- Carries a solar module's current from its lead to the neighbour's 4.0 mm pin: 17.9 A at most, outdoors at −40 to 85 °C for 30 years.
- Datum: the lip inside the plug housing on which the front end stops. The pin reaches 4.5 mm behind it.
- A separate spring sleeve grips the pin. It is 7.1 mm long and 5.14 mm across its corners when free, and must be held by a slight squeeze.
- The housing's bore is 6.1 mm at the lip and 6.4 mm at 17.5 mm behind it, where it opens to 8.6 mm.
- Four retainer fingers close to 5.6 mm across, 19.8 mm behind the lip. The contact is pushed in from the rear through them and must then stay.
- The lead is 4 mm² stranded copper, 2.6 mm across, crimped on before insertion. Room for the crimp ends 34.5 mm behind the lip.
- One per module, 1,000,000 a year.

Copper conducts well and is soft enough to crimp, but it would not keep its grip on a pin for 30 years. The separate spring does that, and this part only has to hold it and carry current. It is cold-formed, which wastes little copper on the two blind holes, and then tinned against corrosion.

The front bore is 5.1 mm, 0.04 mm under the spring's free size, and 7.3 mm deep, so the spring sits just inside the mouth. The outside is 5.9 mm, to slide into the 6.1 mm bore. The 0.4 mm wall between them still has π/4 × (5.9² − 5.1²) = 6.9 mm² of copper, more than the lead's 4 mm².

A 6.5 mm collar gives the retainer fingers 0.45 mm of hold on each side, with 0.3 mm of end play. A 1.2 mm long cone ahead of it spreads them on the way in.

The crimp barrel is 4.4 mm outside and 3.0 mm inside, which leaves 0.2 mm round the strands.

CAD program (OpenSCAD, mm):

```openscad
// Socket. z = 0 is where the cone begins; the front end, which stops on the housing's lip, is at z = 17.5.

$fn = 96;

BARREL_L = 22.5;
PLUG_WALL = 2;
SOCKET_SEAT = -PLUG_WALL;
COLLAR_D = 6.5;
COLLAR_L = 2;
LEAD_IN = 1.2;
CRIMP_D = 4.4;
CRIMP_BORE = 3;
CRIMP_L = 8;
SOCKET_LIP = 7;
SOCKET_D = 5.9;
SOCKET_BORE = 5.1;
SOCKET_DEEP = 7.3;
SOCKET_L = BARREL_L - SOCKET_LIP - SOCKET_SEAT;
CRIMP_END = -COLLAR_L - CRIMP_L;  // the crimp barrel is drawn round, as before crimping

// [diameter, z]
CONTACT_REAR = [
    [SOCKET_D, 0],
    [COLLAR_D, -LEAD_IN],
    [COLLAR_D, -COLLAR_L],
    [CRIMP_D, -COLLAR_L],
    [CRIMP_D, CRIMP_END],
    [CRIMP_BORE, CRIMP_END],
    [CRIMP_BORE, -COLLAR_L - 1],
    [0, -COLLAR_L - 1]
];
SOCKET = concat([
    [0, SOCKET_L - SOCKET_DEEP],
    [SOCKET_BORE, SOCKET_L - SOCKET_DEEP],
    [SOCKET_BORE, SOCKET_L],
    [SOCKET_D, SOCKET_L]
], CONTACT_REAR);

module turned(profile) {
    rotate_extrude()
        polygon([for (p = profile) [p[0] / 2, p[1]]]);
}

turned(SOCKET);
```
